A dry-running compressor piston, which rocks 9 degrees each way in a 45 mm bore, is sealed by a PTFE cup that must be held on its crown. Take the cup's middle plane as zero, positive toward the valves. The crown has a flat spigot, 29.8 mm across, at -2.5, with an M5 thread in its centre. The cup's web lies round it, out to 42.8 mm across, with its upper face at -2.25; its lip stands up to +3.5. At top dead centre the valve plate comes to +4.85. Pressure is 8 bar, the air is hot, and PTFE creeps under load. The crank turns at 3,550/min with a 16 mm throw. Yearly need: 100,000.

If the screw's force went through the PTFE, creep would loosen it. The retainer therefore seats metal to metal on the spigot. Only a narrow bead, 36 mm across, reaches the cup, and it bites 0.25 mm into the web. The rest of the underside stays 0.1 mm clear.

It is die cast in A380, which brings bead and countersink out of the mould. The part weighs about 21 g. At top dead centre it is thrown outward at some 2,550 m/s², or 54 N, which is little for an M5 screw.

The outside is 42 mm across, so the cup's lip can flex inward by 0.4 mm. The top is level with the lip at +3.5 and leaves 1.35 mm to the valve plate at top dead centre, or about 1 mm just beside it, where the piston tilts. The countersink takes the screw's head below that surface, so dead space stays small.

The model, in OpenSCAD:

```openscad
// Retainer. It seats on the rod's spigot, so that the screw stays tight when the cup creeps; only a narrow bead grips the cup.

$fn = 96;

CUP_WEB = -2.25;
RETAINER_BACK = CUP_WEB + 0.1;
BEAD_R = 18;
RIM_FILLET = 1;

bead = [
    [BEAD_R - 0.5, RETAINER_BACK],
    [BEAD_R - 0.25, -2.5],
    [BEAD_R + 0.25, -2.5],
    [BEAD_R + 0.5, RETAINER_BACK]
];

// The rim leans inwards from [21, -1.3] to [20.7, 3.5]; its top corner is rounded.
lean = atan2(21 - 20.7, 3.5 + 1.3);
fillet_centre = [20.7 + RIM_FILLET * (tan(lean) - 1 / cos(lean)), 3.5 - RIM_FILLET];
fillet_steps = 24;
rim_fillet = [
    for (i = [0 : fillet_steps])
        let (a = lean + (90 - lean) * i / fillet_steps)
            fillet_centre + RIM_FILLET * [cos(a), sin(a)]
];

rotate_extrude()
    polygon(concat(
        [[2.7, -2.5], [14.7, -2.5], [14.9, RETAINER_BACK]],
        bead,
        [[21, RETAINER_BACK], [21, -1.3]],
        rim_fillet,
        [[5.7, 3.5], [5.6, 3.3], [2.8, 0.5]]
    ));
```
